- Closes the undriven end of a robot's hanging base and supports the shoulder there. 60 a year.
- Datum: shoulder axis (y up) and the plane of the walls' ends.
- Two walls, 32 thick, centred at x ±100, y 124 to 300, with M16 threads at y 135, 185, 235, 285. Ceiling at y 300 and brackets at x ±116 must not touch this piece.
- Journal, 80 mm, ground from the datum plane to 26 mm outside it. The far reducer sets its axis, up to 0.2 mm off the walls' nominal.
- Bearing 80 × 100 × 10, outermost, held by a ring with four M4 screws on a 116 circle; seal 80 × 100 × 10, inside.
- Cable frame inside: centre y 200, M5 at 110 square, opening 100 square.
- Outside: cable clamp, M5 at (±29, 120); hood, M5 at (±109, 218), (±109, 39), (0, −109).
- 8 mm zeroing pin at (0, −90).
- Radial load 2 kN; no torque. Splashes.

The hard part is that the journal, not the walls, decides where this cheek sits. So the M16 screws get 17.5 mm holes, which leave 0.75 mm each way, and the outline stands back 0.5 mm from the ceiling and bracket faces. Once the cheek has found its place and is bolted, four 10 mm reamed holes guide the drill and reamer into the walls, and dowels fix it.

Thickness follows from the stack: a 10.1 mm seat for the bearing, 10.3 mm for the seal and a 4.6 mm web between them make 25. The load is light, 2000 / (100 × 10) = 2 MPa on the seat.

It is milled from 6061 plate in two set-ups, since the bearing goes in from outside and the seal from inside, and then anodised. The screw heads sink 16.5 mm, so the hood fits over them, and 8.5 mm of plate stays under each.

The model, in build123d:

```python
"""Idle cheek. It stands back from the walls' mounting faces by as much as truing can move it.
z = 0 is its outer face, and z runs inward: the plane of the walls' ends is z = 25. The shoulder's axis is x = y = 0, with y up."""

import math
from dataclasses import dataclass
from types import SimpleNamespace as Sizes
from build123d import *

PITCH = {4: 0.7, 5: 0.8, 6: 1, 8: 1.25, 10: 1.5, 12: 1.75, 16: 2}
CLEAR = {4: 4.5, 5: 5.5, 6: 6.6, 8: 9, 10: 11, 12: 13.5, 16: 17.5}
OVERRUN = 0.5  # of a tool past a through hole
DRILL_POINT = 0.3  # height of a 118 degree point, in diameters
LEAD, BROKEN = 0.8, 0.3  # lead-in chamfer of the bearing's and the seal's seats; of the zeroing pin's hole
TRUING = 0.5
LID_SCREW = 4
BASE_R = 116
BASE_TOP = 300
IDLE_CHEEK_T = 25
WALL_T = 32
WALL_X = BASE_R - WALL_T / 2
WALL_SCREW, WALL_SCREW_YS = 16, (285, 235, 185, 135)
WALL_SCREW_SEAT = 16.5
WALL_SCREW_BORE = 26
WALL_DOWEL = 10
WALL_DOWEL_YS = (260, 160)
CABLE_WINDOW = Sizes(y=200, w=100, h=100, r=16)  # in the idle cheek
CABLE_ENTRY = Sizes(side=124, height=26, wall=6, screws=110, screw=5, screw_l=35, ys={"elbow": 192, "wrist": 192, "tool": 236})  # shuts that window
HOOD = Sizes(height=44, edge=4, slope=(7, 32), screw_x=109, screw_ys=(218, 39), wall=5, roof=4, corner=10)  # over the cables
SHELL_SCREW = 5
BEARING_RING = Sizes(d=128, circle=116, screws=4)  # keeps the shoulder's far bearing in
GREY_CAP = Sizes(hole=8, head=11, head_t=1.5, length=6)
SHOULDER_ZERO_R = 90
BASE_CLAMP_Y = 120
CLIP_PLAY = 0.1
SEAL_PLAY = 0.3
LARGE_SUPPORT = Sizes(bearing=(80, 100, 10), ball=5, balls=33, seal=(80, 100, 10), clip=(100, 2.5, 102, 3.4), sunk=14, shoulder=94, bore=66, sleeve_l=53)
CLAMP = Sizes(length=72, width=16, half=11, squeeze=0.8, corner=4, screw=5, screw_x=29, screw_l=30)


def level(z, down=False):
    """The plane at height z; seen from below, its x is kept and its y is turned round."""
    return Plane((0, 0, z), x_dir=(1, 0, 0), z_dir=(0, 0, -1 if down else 1))


def polar(r, angle, centre=(0, 0)):
    return centre[0] + r * math.cos(math.radians(angle)), centre[1] + r * math.sin(math.radians(angle))


def ring(circle, count, first=0, centre=(0, 0)):
    return [polar(circle / 2, first + k * 360 / count, centre) for k in range(count)]


def corners(x, y, centre=(0, 0)):
    return [(centre[0] + i * x, centre[1] + j * y) for i in (-1, 1) for j in (-1, 1)]


def mirrored(points):
    return [(x, -y) for x, y in points]


@dataclass
class Holes:
    """Like holes, sunk into a plane. kind: drill, tap, ream, bore (with a flat floor), or lead (the mouth of a hole from the other side). lead: the chamfer at the mouth. thread: its name, if it isn't plain metric."""
    name: str
    plane: Plane
    points: list
    kind: str
    d: float
    depth: float
    through: bool = False
    lead: float = 0
    pitch: float = 0
    pilot_depth: float = 0
    thread: str = ""

    def __post_init__(self):
        if self.kind == "tap":
            self.pitch = self.pitch or PITCH[self.d]
        self.pilot = round({"tap": self.d - self.pitch + 0.01, "ream": self.d - 0.2}.get(self.kind, self.d), 1)
        if self.pilot > 13:
            self.pilot = math.floor(2 * self.pilot) / 2
        self.reach = self.depth + self.through * (2 * self.pitch or OVERRUN)
        self.pilot_depth = self.pilot_depth or self.reach + {"tap": 2 * self.pitch, "ream": 1}.get(self.kind, 0)

    def section(self):
        r, core = self.d / 2, self.pilot / 2
        mouth = [(0, 0), (r + self.lead, 0), (r, -self.lead)] if self.lead else [(0, 0), (r, 0)]
        if self.kind in ("bore", "lead"):
            return [*mouth, (r, -self.reach), (0, -self.reach)]
        foot = [] if self.kind == "drill" else [(core, -self.reach), (core, -self.pilot_depth)]
        return [*mouth, (r, -self.reach), *foot, (0, -self.pilot_depth - DRILL_POINT * self.pilot)]

    def seats(self, frame=Location(), sunk=0):
        return [frame * self.plane.location * Pos(x, y, -sunk) for x, y in self.points]


def table(*patterns):
    return {holes.name: holes for holes in patterns}


def turned(section):
    """The solid of a section given as radius and z."""
    with BuildPart(mode=Mode.PRIVATE) as part:
        with BuildSketch(Plane.XZ):
            Polygon(*section, align=None)
        revolve(axis=Axis.Z)
    return part.part


def sink(*patterns):
    """Cuts holes into the piece that is being built."""
    for holes in patterns:
        tool = turned(holes.section())
        with Locations(*holes.seats()):
            add(tool, mode=Mode.SUBTRACT)


def tangent(a, b):
    """The direction in which the common tangent on the right of two circles (x, y, r) touches them."""
    dx, dy = b[0] - a[0], b[1] - a[1]
    return math.degrees(math.atan2(dy, dx) - math.acos((a[2] - b[2]) / math.hypot(dx, dy)))


def wraps(circles):
    """For circles in counterclockwise order: where a band round them all meets each, and how far it lies on it."""
    ways = [tangent(a, b) for a, b in zip(circles, circles[1:] + circles[:1])]
    return [(ways[k - 1], (ways[k] - ways[k - 1]) % 360) for k in range(len(circles))]


def hull(*circles):
    """The outline round circles (x, y, r) in counterclockwise order; r = 0 is a corner."""
    arcs = [[polar(c[2], start + share * turn, c) for share in (0, 0.5, 1)] for c, (start, turn) in zip(circles, wraps(circles))]
    with BuildSketch(mode=Mode.PRIVATE) as outline:
        with BuildLine():
            for circle, arc, following in zip(circles, arcs, arcs[1:] + arcs[:1]):
                if circle[2]:
                    ThreePointArc(*arc)
                Line(arc[2], following[0])
        make_face()
    return outline.sketch


def oblong(x0, x1, y0, y1, r):
    return hull((x0 + r, y0 + r, r), (x1 - r, y0 + r, r), (x1 - r, y1 - r, r), (x0 + r, y1 - r, r))


CENTRE = [(0, 0)]
WALL_SCREWS = [(side * WALL_X, y) for side in (-1, 1) for y in WALL_SCREW_YS]
WALL_DOWELS = [(side * WALL_X, y) for side in (-1, 1) for y in WALL_DOWEL_YS]
HOOD_SCREWS = [(side * HOOD.screw_x, y) for side in (-1, 1) for y in HOOD.screw_ys] + [(0, -HOOD.screw_x)]
RING_SCREWS = ring(BEARING_RING.circle, BEARING_RING.screws, 45)


def cheek_outline(inset=0):
    r, top = BASE_R - inset, BASE_TOP - inset
    return hull((0, 0, r), (r, top, 0), (-r, top, 0))


def wall_fixing(outside, thickness):
    """The screws that hold a cheek to the cross walls."""
    points = mirrored(WALL_SCREWS) if outside.z_dir.Z < 0 else WALL_SCREWS
    return (Holes("wall screw heads", outside, points, "bore", WALL_SCREW_BORE, WALL_SCREW_SEAT),
            Holes("wall screws", outside, points, "drill", CLEAR[WALL_SCREW], thickness, through=True))


CHEEK_BACK = level(0, down=True)
IDLE_FRONT = level(IDLE_CHEEK_T)
BASE_CLAMP_SCREWS = [(side * CLAMP.screw_x, BASE_CLAMP_Y) for side in (-1, 1)]
ENTRY_SCREWS = corners(CABLE_ENTRY.screws / 2, CABLE_ENTRY.screws / 2, (0, CABLE_WINDOW.y))
IDLE_CHEEK_HOLES = table(
    *wall_fixing(CHEEK_BACK, IDLE_CHEEK_T),
    Holes("dowels", CHEEK_BACK, mirrored(WALL_DOWELS), "ream", WALL_DOWEL, IDLE_CHEEK_T, through=True, lead=0.5),  # they guide the drill and the reamer into the walls
    Holes("bearing seat", CHEEK_BACK, CENTRE, "bore", LARGE_SUPPORT.bearing[1], LARGE_SUPPORT.bearing[2] + CLIP_PLAY, lead=LEAD),
    Holes("journal way", level(LARGE_SUPPORT.bearing[2], down=True), CENTRE, "bore", LARGE_SUPPORT.shoulder, IDLE_CHEEK_T - 2 * LARGE_SUPPORT.seal[2], through=True),
    Holes("seal seat", IDLE_FRONT, CENTRE, "bore", LARGE_SUPPORT.seal[1], LARGE_SUPPORT.seal[2] + SEAL_PLAY, lead=LEAD),
    Holes("cable entry screws", IDLE_FRONT, ENTRY_SCREWS, "tap", CABLE_ENTRY.screw, 11),
    Holes("ring screws", CHEEK_BACK, RING_SCREWS, "tap", LID_SCREW, 10.5),
    Holes("hood screws", CHEEK_BACK, mirrored(HOOD_SCREWS), "tap", SHELL_SCREW, 11),
    Holes("zero pin", CHEEK_BACK, mirrored([(0, -SHOULDER_ZERO_R)]), "ream", GREY_CAP.hole, IDLE_CHEEK_T, through=True, lead=BROKEN),
    Holes("clamp screws", CHEEK_BACK, mirrored(BASE_CLAMP_SCREWS), "tap", CLAMP.screw, 10))


def cable_window_outline():
    w = CABLE_WINDOW
    return oblong(-w.w / 2, w.w / 2, w.y - w.h / 2, w.y + w.h / 2, w.r)


with BuildPart() as cheek:
    extrude(cheek_outline(TRUING), amount=IDLE_CHEEK_T, dir=(0, 0, 1))
    extrude(cable_window_outline(), amount=IDLE_CHEEK_T, dir=(0, 0, 1), mode=Mode.SUBTRACT)
    sink(*IDLE_CHEEK_HOLES.values())

result = cheek.part
```
